- Four wheels carry a withdrawable switchgear truck on two channel rails. There are two trucks in each panel, so 4,800 wheels a year.
- Datum: the outer face of the truck's side plate, 300 mm from the truck's centre line.
- Axle: a shoulder screw in the side plate, Ø10 mm and 16 mm long, with a head Ø16 × 7 mm. Its axis is 18 mm above the rail's floor.
- Track: 650 mm over the wheels' outer faces, so that trucks already on site fit.
- Rail: 37 mm high inside. Its upright web stands 26 mm from the datum, and the bend between floor and web has a 3 mm inside radius.
- Load: the heavier truck is estimated at 140 kg, still to be weighed. On an uneven floor two wheels may carry it, 690 N each.
- Slow rolling by hand, 200 mm in the rail; indoors with occasional dew.

Axle height and track give a Ø36 mm wheel whose outer face is 25 mm from the side plate, only 1 mm from the rail's web. The axle's head has to disappear inside that width. A Ø17 mm recess, 9.2 mm deep, takes it and leaves it 2 mm below the face.

The outer edge has a 2 mm chamfer. With a square edge the wheel would climb the rail's 3 mm bend instead of standing on its floor. On the inside a Ø20 mm hub holds the rim about 6 mm off the side plate, so only the small hub face can rub.

The bore is 10.1 mm and 15.6 mm long, which leaves 0.4 mm of end play on the shoulder. At 690 N it sees 690 / (10 × 15.6) = 4.4 MPa, low enough to run plain on the screw.

Free-cutting steel suits 4,800 turned pieces a year. Tread, recess and bore are cut in one chucking, so they run true to each other. Zinc plating follows.

The part in CadQuery (millimetres):

```python
"""Wheel."""

import cadquery as cq

CHASSIS_HALF = 300
WHEEL_D = 36
TRACK_HALF = 325

wide = TRACK_HALF - CHASSIS_HALF
wheel = (
    cq.Workplane("XZ")
    .polyline([
        (5.05, 0.2),
        (10, 0.2),
        (10, 6),
        (WHEEL_D / 2 - 1, 6),
        (WHEEL_D / 2, 7),
        (WHEEL_D / 2, wide - 2),
        (WHEEL_D / 2 - 2, wide),
        (8.5, wide),
        (8.5, 15.8),
        (5.05, 15.8),
    ])
    .close()
    .revolve(360, (0, 0), (0, 1))
)

result = wheel
```
